A vehicle's wheel rocker swings ±5° on this part, which two fixed lugs hold on either side of it. The lugs are 15 mm thick, bored 20 mm, with their inner faces 12 mm either side of the rocker's middle, and the rocker turns on two bronze bushes of 20 mm bore between them. In the worst case the whole loaded machine, 3.4 kN, bears on the middle of one such pivot; it works in dry halls, must come out with hand tools for service without the lugs being squeezed together, and is needed 120 times a year.

Both lugs share the load, so each takes 1.7 kN at 19.5 from the middle. Taken as a point load, that bends the shank by 33 N m, or 43 MPa at 19.94 diameter. C45 carries this easily; the bushes' 20 mm bore sets the diameter, not strength.

The pin is turned from bar and blackened. Its shank has 0.06 of play in the lugs, so it slides in by hand. A head 28 across and 5 thick stops it at one side.

At the other end an M8 thread, 17 deep, takes a screw and washer. The shank is 54.5 long against 54 over the lugs, so the washer clamps on the pin's end and leaves 0.5 free. Cut shorter than the 54 over the lugs, the pin would let the screw draw the lugs together and pinch the rocker. The 0.8 chamfer leads the shank through the bores.

The shank is loose in its bores, so with a plain round head the pin would turn with the screw, and no spanner could hold it while the screw is tightened or undone. The head therefore has two flats, milled 24 apart, for a spanner. Even there it overlaps the edge of the lug's 20 bore by 2.

CAD program (CadQuery, mm):

```python
"""Pivot pin."""

import cadquery as cq

PITCH = 1.25  # M8 coarse
EDGE = 0.5  # how far above the face a hole's section starts
ROCKER_T = 20
PIN_D = 20
HEAD_FLATS = 24  # a spanner holds the pin here while its screw is turned
BUSH_LIP = 1.5
LUG_T = 15
LUG_GAP = ROCKER_T / 2 + BUSH_LIP + 0.5


def tapped(m, depth):
    """The section of a blind tapped hole, revolved about z; its face is at z = 0."""
    core = m - PITCH
    drilled = depth + 3 * PITCH
    return (
        cq.Workplane("XZ")
        .polyline([
            (0, EDGE),
            (m / 2, EDGE),
            (m / 2, -depth),
            (core / 2, -depth),
            (core / 2, -drilled),
            (0, -drilled - 0.3 * core),
        ])
        .close()
        .revolve(360, (0, 0), (0, 1))
    )


def pin_end(gap):
    """Of a pin whose lugs stand that far from its middle; the washer seats on the pin, not on the lug."""
    return gap + LUG_T + 0.5


def make_pivot_pin(gap):
    r, head, end = (PIN_D - 0.06) / 2, -gap - LUG_T, pin_end(gap)
    shank = (
        cq.Workplane("XY", origin=(0, 0, head))
        .circle(r)
        .extrude(end - head)
        .faces(">Z")
        .edges()
        .chamfer(0.8)
    )
    flats = cq.Workplane("XY", origin=(0, 0, head)).box(2 * PIN_D, HEAD_FLATS, PIN_D)
    return (
        cq.Workplane("XY", origin=(0, 0, head - 5))
        .circle(14)
        .extrude(5)
        .edges("%CIRCLE")
        .chamfer(0.8)
        .intersect(flats)
        .union(shank)
        .cut(tapped(8, 17).translate((0, 0, end)))
    )


result = make_pivot_pin(LUG_GAP)
```
